This crossbar carries both robot arms up and down a column. Datum: the carriages' mounting plane, y back from it, x along the bar, z up from mid height.

Four rail carriages, 44 wide and 77.5 long, sit at x ±55, z ±50, each with M5 threads 7.5 deep on 32 × 36. The pair at +55 must register on its inner side, x = 33. Arm plates close the ends at x ±113.5, with M6 clearance holes at y 7.5, z ±62 and ±80.

On the back go a belt clamp (M4 at x 38.5, z −80, −50, −15), a chain bracket (M4 at x −87, z 30 and 42) and cable holders (M3 at x ±48 and 100, z 3 and 21; x −100, z −19 and −1). Cables 7.5 wide, 6.5 deep run along z 12 from x −80 to the + end; others, 9 × 8, along z −10 from x −74 to the − end. Belt strands pass x ±48 from y 25. Two end switches on the column, 12 wide at x 0, sense the bar's front from y −1, the lower one up to 32 in from the bottom edge, the upper one up to 7 in from the top edge.

Each arm puts in 72 N m of bending and 110 N m of twist about x. 100 a year.

Carriage seats must be flat and in line, so this is milled from 6061 plate, with the seat face and its register cut in one set-up. The register is a rib 5 wide and 5 high, ending at x = 33, against which one pair of carriages is pushed.

The bar is 15 thick, which centres the M6 end threads at y 7.5, and 180 high, so those screws stand far apart. At 72 N m the outermost takes 72,000 × 80 / 20,488 = 281 N. Threads are 14 deep.

The M5 carriage screws are counterbored 5.2 from the back. That leaves 9.8 of metal under the heads and keeps them flush below belt and cables. The cables lie in grooves 8 × 7.5 and 9.5 × 9, which leave 7.5 and 6 of metal and keep them off the belt. A 48 × 110 window between the carriages takes out 0.21 kg that the lift would otherwise carry. It leaves 35 of solid bar at top and bottom, more than the 7 and 32 that the end switches need.

The model, in build123d:

```python
"""Beam. Crosses the column and reaches out on both sides. z = 0 is mid height; the carriages' mounting plane lies at y = -28, and y runs back."""

import math
from collections import namedtuple
from build123d import *

X, Y, Z = Vector(1, 0, 0), Vector(0, 1, 0), Vector(0, 0, 1)
SIDES = (1, -1)
PITCH = {2: 0.4, 2.5: 0.45, 3: 0.5, 4: 0.7, 5: 0.8, 6: 1, 8: 1.25, 12: 1.75}  # ISO 261, coarse
CLEAR = {2: 2.4, 2.5: 2.9, 3: 3.4, 4: 4.5, 5: 5.5, 6: 6.6, 8: 9}  # ISO 273, medium
CAP_HEAD = {2: 3.8, 2.5: 4.5, 3: 5.5, 4: 7, 5: 8.5, 6: 10, 8: 13}  # ISO 4762
TORX_SINK = 6.3
REAM_ROOM = 0.8
SHOULDER_X = 362
BASE_TO_SHOULDER = 240.5
SPINE_Y = (-102, -58)
RAIL_X = 55
BLOCK_SHOULDER = (5, 5)
BLOCK_W = 44
BLOCK_H = 30
BLOCK_HOLES = (32, 36)
BLOCK_Z = 50
BEAM_Y = SPINE_Y[1] + BLOCK_H
BEAM_T = 15
BEAM_H = 180
SHOULDER_PLATE_T = 8
BEAM_HALF, BEAM_BACK, BEAM_SCREWS = SHOULDER_X - BASE_TO_SHOULDER - SHOULDER_PLATE_T, BEAM_Y + BEAM_T, (-80, -62, 62, 80)
BELT_T = 2
BELT_PITCH = 10
PULLEY_TEETH = 30
BELT_TOOTH = (7.4, 2.5)  # AT10: width at the root, height
PULLEY_R = PULLEY_TEETH * BELT_PITCH / (2 * math.pi)
CLAMP_Z = -45
CLAMP_T = (14, 6)
CLAMP_DEEP = 36
CHAIN_X = (-87, 23)
CHAIN_Y = 27
CHAIN_MOVING_Z = 62
BEAM_WAYS = {"left": (-80, 12, 8, 7.5), "right": (-74, -10, 9.5, 9)}  # grooves out to the beam's ends: from x, z, width, depth
SADDLES = {"beam0": (-48, "left"), "beam1": (48, "left"), "left": (100, "left"), "right": (-100, "right")}
SADDLE = (14, 27, 3)
SADDLE_SCREWS = 18
Drilling = namedtuple("Drilling", "kind at along d depth head sink")
ZX = Plane(origin=(0, 0, 0), x_dir=X, z_dir=-Y)  # a sketch's x and y are the piece's x and z


def drillings(kind, spots, along, d, depth, head=0, sink=0):
    """Like holes. kind: plain, ream, ream blind, ream stepped (drilled deeper), tap (blind), tap through, sunk (countersunk) or bored (counterbored)."""
    return [Drilling(kind, Vector(spot), Vector(along), d, depth, head, sink) for spot in spots]


def bored(spots, along, thread, depth, sink):
    return drillings("bored", spots, along, CLEAR[thread], depth, math.ceil(CAP_HEAD[thread] + 0.4), sink)


def moved(table, place):
    return [h._replace(at=point(place, h.at), along=heading(place, h.along)) for h in table]


def drill(table):
    """Cuts a table of holes in the piece that is being built."""
    cutters = []
    for h in table:
        mouth, lead = Plane(h.at, z_dir=h.along), Plane(h.at - h.along * 0.3, z_dir=h.along)
        cutter = Solid.make_cylinder(h.d / 2, h.depth + 0.3, lead)
        if h.kind == "tap":
            cutter += Solid.make_cylinder((h.d - PITCH[h.d]) / 2, h.depth + 2 * PITCH[h.d], mouth)
        if h.kind == "ream stepped":
            cutter += Solid.make_cylinder(h.d / 2 - 0.1, h.depth + REAM_ROOM, mouth)
        if h.kind == "sunk":
            cutter += Solid.make_cone(h.head / 2 + 0.3, 0, h.head / 2 + 0.3, lead)
        if h.kind == "bored":
            cutter += Solid.make_cylinder(h.head / 2, h.sink + 0.3, lead)
        cutters.append(cutter)
    add(cutters, mode=Mode.SUBTRACT)


def point(place, *at):
    return (place * Pos(Vector(*at))).position


def heading(place, way):
    return point(place, way) - place.position


def polar(r, angle, z=0):
    return Vector(r * math.cos(math.radians(angle)), r * math.sin(math.radians(angle)), z)


def circle_of(r, count, z, start=0):
    return [polar(r, start + 360 * k / count, z) for k in range(count)]


def outline(points, plane=Plane.XY):
    """A closed sketch through corners (u, v) or (u, v, radius)."""
    with BuildSketch(mode=Mode.PRIVATE) as sketch:
        with BuildLine():
            Polyline(*[p[:2] for p in points], close=True)
        make_face()
        for u, v, radius in (p for p in points if len(p) > 2):
            fillet(sketch.vertices().sort_by_distance((u, v, 0))[0], radius)
    return plane * sketch.face()


def rounded(u0, u1, v0, v1, radius, plane=Plane.XY):
    return outline([(u0, v0, radius), (u1, v0, radius), (u1, v1, radius), (u0, v1, radius)], plane)


def block(xs, ys, zs, mode=Mode.ADD):
    low = Vector(min(xs), min(ys), min(zs))
    add(Solid.make_box(*(Vector(max(xs), max(ys), max(zs)) - low), Plane(low)), mode=mode)


def cut_slot(ends, width, depth, way):
    a, b = ends
    with BuildSketch(Plane((a + b) / 2, b - a, way), mode=Mode.PRIVATE) as slot:
        SlotCenterToCenter((b - a).length, width)
    extrude(slot.sketch, depth, way, mode=Mode.SUBTRACT)


def front_plane(y):
    return ZX.offset(-y)


def rail_block_holes(x=0, z=0):
    return drillings("tap", [(x + a * BLOCK_HOLES[0] / 2, BEAM_Y, z + b * BLOCK_HOLES[1] / 2) for a in SIDES for b in SIDES], -Y, 5, 7.5)


def beam_block_holes():
    return bored([(h.at.X, BEAM_BACK, h.at.Z) for a in SIDES for b in SIDES for h in rail_block_holes(a * RAIL_X, b * BLOCK_Z)], -Y, 5, BEAM_T, 5.2)


def clamp_block_screws():
    return bored([(PULLEY_R - (BELT_T + BELT_TOOTH[1] + CLAMP_T[0]) / 2, BEAM_BACK + CLAMP_DEEP, CLAMP_Z + z) for z in (-35, -5, 30)], -Y, 4, CLAMP_DEEP, 14)


def chain_bracket_screws():
    return bored([(CHAIN_X[0], CHAIN_Y - 12, CHAIN_MOVING_Z + z) for z in (-20, -32)], -Y, 4, CHAIN_Y - 12 - BEAM_BACK, 6)


def beam_ways():
    """The cables' grooves in the beam's back: ends, width, depth."""
    return [([Vector(x, BEAM_BACK, z), Vector(s * BEAM_HALF, BEAM_BACK, z)], w, depth) for s, (x, z, w, depth) in zip(SIDES, BEAM_WAYS.values())]


def saddle_place(name):
    x, side = SADDLES[name]
    return Plane((x, BEAM_BACK, BEAM_WAYS[side][1]), X, Y).location


def saddle_screws():
    return drillings("sunk", circle_of(SADDLE_SCREWS / 2, 2, SADDLE[2], 90), -Z, CLEAR[3], SADDLE[2], TORX_SINK)


def beam_holes():
    saddles = [h for name in SADDLES for h in moved(saddle_screws(), saddle_place(name))]
    return (beam_block_holes() + drillings("tap", [(h.at.X, BEAM_BACK, h.at.Z) for h in clamp_block_screws() + chain_bracket_screws()], -Y, 4, 9.5)
            + drillings("tap", [(h.at.X, BEAM_BACK, h.at.Z) for h in saddles], -Y, 3, 7))


def beam_end_holes():
    return [h for s in SIDES for h in drillings("tap", [(s * BEAM_HALF, BEAM_Y + BEAM_T / 2, z) for z in BEAM_SCREWS], -X * s, 6, 14)]


with BuildPart() as beam:
    block((-BEAM_HALF, BEAM_HALF), (BEAM_Y, BEAM_BACK), (-BEAM_H / 2, BEAM_H / 2))
    extrude(rounded(-24, 24, -55, 55, 12, front_plane(BEAM_Y)), BEAM_T, Y, mode=Mode.SUBTRACT)
    block((RAIL_X - BLOCK_W / 2 - BLOCK_SHOULDER[0], RAIL_X - BLOCK_W / 2), (BEAM_Y - BLOCK_SHOULDER[1], BEAM_Y), (-BEAM_H / 2, BEAM_H / 2))
    for way in beam_ways():
        cut_slot(*way, -Y)
    drill(beam_holes() + beam_end_holes())

result = beam.part
```
